A fixed ladder climbs the back of a welding column, and its upper part needs a safety cage. Please design the hoop. There are five on each ladder, 645 mm apart, so 200 a year.

The ladder's stiles are 40 x 40 mm tubes with 5 mm corners. Their outer faces are 450 mm apart, and the rungs lie in the tubes' middle plane. The hoop joins the stiles' outer faces and passes behind the climber. Inside the cage the climber needs 650 to 800 mm of width at the widest point, and 650 to 800 mm from the rungs' centreline to the back.

Two upright straps tie the hoops together on the outside, at the widest point. The hoops have to steady a climber who leans back, with no edge that catches clothing. Indoors, painted.

Flat bar of 50 x 5 mm suits this: it shows the climber a broad smooth face, bends easily the flat way, and welds to stile and strap along its edges. S235 is enough, and about 1,990 mm of bar makes one hoop.

The stiles are only 450 mm apart, so a plain half circle between them would be too narrow. Each end therefore runs straight for 45 mm, 30 of them flat on the stile, turns outwards by 20 degrees through a 20 mm radius, and runs 279 mm to the main arc. That arc covers 220 degrees at 345 mm radius, measured to the middle of the bar.

Inside, this gives 685 mm of width and about 760 mm from the rungs to the back, both within the range. The ends start where the stile's corner radius stops, so they lie on flat steel.

Two straps are too few for a safe cage. Between them, round the back, each pair of hoops leaves an opening about 1,040 mm long and 595 mm high, and a climber can fall through it; a cage's uprights should stand no more than 300 mm apart. The straps' designer is therefore asked for five more on each ladder, of the same 40 x 5 mm bar, 2,630 mm long: three round the back, 45 degrees or 271 mm apart, and one on each side, halfway along the 417 mm of hoop between the stile and the widest point. They weld on like the first two. The side ones lie flat on the hoop's straight runs, so its shape suits all seven. The cage isn't safe to use until all seven are on.

CAD program (CadQuery, mm):

```python
"""Hoop. The origin lies midway between the stiles, at half the bar's height and in line with its two ends,
15 mm nearer the column than the rungs' centreline; +y points away from the column."""

import math
import cadquery as cq

STILE = (40, 40, 2.5, 5)
STILE_X = 205
HOOP = (5, 50)
HOOP_R = 345
HOOP_LAP, HOOP_KNEE_R, HOOP_SPLAY = 45, 20, 20
HOOP_X = STILE_X + STILE[0] / 2 + HOOP[0] / 2
HOOP_LEG = ((HOOP_R + HOOP_KNEE_R) * math.cos(math.radians(HOOP_SPLAY)) - HOOP_X - HOOP_KNEE_R) / math.sin(math.radians(HOOP_SPLAY))

sin_splay, cos_splay = math.sin(math.radians(HOOP_SPLAY)), math.cos(math.radians(HOOP_SPLAY))
knee_x = HOOP_X + HOOP_KNEE_R * (1 - cos_splay)
knee_y = HOOP_LAP + HOOP_KNEE_R * sin_splay
bow_x = HOOP_R * cos_splay
bow_y = knee_y + HOOP_LEG * cos_splay
top_y = bow_y + HOOP_R * (1 + sin_splay)

path = (
    cq.Workplane("XY")
    .moveTo(HOOP_X, 0)
    .lineTo(HOOP_X, HOOP_LAP)
    .tangentArcPoint((knee_x, knee_y), relative=False)
    .lineTo(bow_x, bow_y)
    .threePointArc((0, top_y), (-bow_x, bow_y))
    .lineTo(-knee_x, knee_y)
    .tangentArcPoint((-HOOP_X, HOOP_LAP), relative=False)
    .lineTo(-HOOP_X, 0)
    .wire()
)

hoop = cq.Workplane("XZ", origin=(HOOP_X, 0, 0)).rect(*HOOP).sweep(path)

result = hoop
```
